Two hubs carry the lift lever of a pallet truck's fork frame, one per fork. Each turns on a fixed 40 mm axle, and all of the lever's plates are welded round it.
- Axle: held in two frame plates whose facing sides are 152 mm apart. A shim of about 1.8 mm goes in at each end.
- Bearings: two pressed-in composite bushes, 40 × 44 × 40 mm, one at each end.
- Plates, 15 mm thick, measured from the hub's middle: cranks at 28 to 43 on both sides, the lever arm at 43 to 58 outward, a web at 53 to 68 inward. They are cut to suit the hub's outside.
- Pull rod: its head turns between the cranks and comes within 38.8 mm of the axle's centre line.
- Loads: 75 kN across the axle, torque up to 1.7 kN m, through a 69° swing.
- Lowered, the axle is 56 mm above the floor. Keep at least 15 mm clear.
- 1,000 a year.

I start from the bushes. Two of 40 × 40 mm share 75 kN at about 23 MPa, which composite bushes bear at this slow swing. They need a 44 mm bore.

Outside, the floor allows a radius of 41 mm, and the pull rod's head less than 38.8. I take 70 mm diameter, which leaves 21 mm of clearance to the floor, 3.8 to the rod's head and a wall of 13. That wall is there for the welds: four 15 mm plates are joined to it, and a thin one would pull out of round. Torsion is no problem, since 1.7 kN m gives only 30 MPa.

The length is 148 mm, so 2 mm remains at each end for the shims.

S355 tube welds well and needs only facing and rough boring. The bore is finished to size when the lever is welded, from the outer end right through, so both bushes line up. Small chamfers of 0.7 mm lead the bushes in. There are no steps, grooves or shoulders to hold up that last cut.

The part in FreeCAD (millimetres):

```python
"""Lever hub, along z from one end at z = 0; its middle is at z = 74. One to each fork. A jig clocks arms, cranks and webs on the two hubs; all the bores are finished after welding."""

import FreeCAD as App
import Part
from FreeCAD import Vector

LOAD_TRACK = 348
FORK_X = LOAD_TRACK / 2
LEVER_D = 70
SHAFT_BUSH = (44, 40)
CHEEK_X = 250


def spun(points):
    """A section of (radius, height) points revolved about z."""
    corners = [Vector(x, 0, z) for x, z in points]
    section = Part.Face(Part.makePolygon(corners + corners[:1]))
    return section.revolve(Vector(0, 0, 0), Vector(0, 0, 1), 360)


HUB_LENGTH = 2 * (CHEEK_X - FORK_X) - 4

r = SHAFT_BUSH[0] / 2
hub = spun([(r + 0.7, 0), (LEVER_D / 2, 0), (LEVER_D / 2, HUB_LENGTH), (r + 0.7, HUB_LENGTH), (r, HUB_LENGTH - 0.7), (r, 0.7)])

result = hub
Part.show(result)
```
